People steer a walk-along truck by two loop-shaped grips, one at each side of the tiller's head. This part is one grip.

Sizes count from the head's middle plane outward, and from its bottom upward.

- It is held on a flat steel backbone whose face lies 6 mm behind the head's parting plane. The backbone has M6 threads 22 mm out, at 40 and 118 mm up.
- Three case screws of 4.2 mm must also pass, at 21 mm out and 18 up, and at 23 mm out and 62 and 140 up.
- The case is up to 39.5 mm wide from the middle. Its side opening runs from 6 mm in front of the parting plane to 6.9 mm behind it, and from 7 to 153 mm up.
- A thumb lever works above the grip and swings down to 166 mm.
- A gloved hand must close round it, and the thumb needs a rest.
- Load: 500 N in any direction at the loop's outer end.
- 400 a year, used left and right.

A loop, a thumb rest and a mounting flange in one piece suit a casting. For 400 a year a sand mould is enough, in A356, which flows well and is light in the hand.

The loop is a 28 mm round bar whose centre line reaches 164 mm out. A wing fills its lower inner part as the thumb rest. The flange is 12 mm thick and 144 mm high, and lies against the backbone. With 500 N at the outer end, the section through its screw holes sees 500 × 142 / 2800 = 25 MPa, well within the alloy.

Everything is symmetrical about the parting plane, so the same casting turned round serves the other side, and one pattern is enough. The flange and the face beside the case have 2° of draft, so the pattern leaves the sand. The flange is faced on both sides to fit opening and backbone, then drilled with two 6.6 mm and three 4.5 mm holes.

CAD program (CadQuery, mm):

```python
"""Grip. Both sides take the same piece."""

from math import radians, tan
import cadquery as cq

CLEAR = {3: 3.4, 4: 4.5, 5: 5.5, 6: 6.6, 8: 9, 10: 11, 12: 13.5, 14: 15.5, 16: 17.5}
SIDES = (1, -1)  # right, left
GRIP_PATH, GRIP_D = [(30, 150), (95, 146), (146, 136), (164, 108), (150, 70), (112, 34), (70, 18), (30, 16)], 28
GRIP_X, GRIP_DIMPLE, CAST_DRAFT = 40, (76, 56), 2
FLANGE_X, FLANGE_Z, FLANGE_T, GRIP_BOLTS = 13, (8, 152), 12, [(s * 22, z) for s in SIDES for z in (40, 118)]  # the grips' flange
HEAD_SCREWS = [(s * x, z) for s in SIDES for x, z in ((21, 18), (23, 62), (23, 140))]  # from behind


def wing(y, by, radius=5):
    """The thumb wing's section at y, drawn in by that much, with its tip rounded."""
    low, tip, top = cq.Vector(88 - by, 30), cq.Vector(108 - 1.6 * by, 74 - 0.7 * by), cq.Vector(30, 108 - by)
    back, on = (low - tip).normalized(), (top - tip).normalized()
    setback = radius / tan(back.getAngle(on) / 2)
    start, end = tip + back * setback, tip + on * setback
    return (
        cq.Workplane("XZ", origin=(0, y, 0))
        .moveTo(30, 18)
        .lineTo(72, 20)
        .lineTo(low.x, low.y)
        .lineTo(start.x, start.y)
        .tangentArcPoint((end.x, end.y), relative=False)
        .lineTo(top.x, top.y)
        .close()
        .val()
    )


def grip_casting():
    """A loop grip with its thumb wing and its flange, parted at y = 0."""
    lean = 20 * tan(radians(CAST_DRAFT))
    line = cq.Workplane("XZ").spline(GRIP_PATH)
    start = cq.Plane(origin=line.val().startPoint(), normal=line.val().tangentAt(0))
    loop = cq.Workplane(start).circle(GRIP_D / 2).sweep(line)
    thumb = cq.Solid.makeLoft([wing(y, by) for y, by in ((-12, 9), (-5, 0.4), (0, 0), (5, 0.4), (12, 9))], True)
    behind = (
        cq.Workplane("XY", origin=(0, 0, -10))
        .polyline([(0, -20), (GRIP_X + lean, -20), (GRIP_X, 0), (GRIP_X + lean, 20), (0, 20)])
        .close()
        .extrude(200)
    )
    flange = (
        cq.Workplane("XZ")
        .center((FLANGE_X + GRIP_X + 1) / 2, sum(FLANGE_Z) / 2)
        .rect(GRIP_X + 1 - FLANGE_X, FLANGE_Z[1] - FLANGE_Z[0])
        .extrude(FLANGE_T / 2, both=True, taper=CAST_DRAFT)
    )
    return loop.union(cq.Workplane(obj=thumb)).cut(behind).union(flange)


part = grip_casting()
for size, points in ((4, HEAD_SCREWS[:3]), (6, GRIP_BOLTS[:2])):
    part = part.cut(cq.Workplane("XZ").pushPoints(points).circle(CLEAR[size] / 2).extrude(FLANGE_T / 2, both=True))

# A drilled hole that ends in the drill's point.
dimple = (
    cq.Workplane("XY", origin=(GRIP_DIMPLE[0], 0, GRIP_DIMPLE[1]))
    .polyline([(0, 12), (6 / 2, 12), (6 / 2, 12 - 2), (0, 12 - 2 - 0.3 * 6)])
    .close()
    .revolve(360, (0, 0, 0), (0, 1, 0))
)
part = part.cut(dimple).cut(dimple.mirror("XZ"))

result = part
```
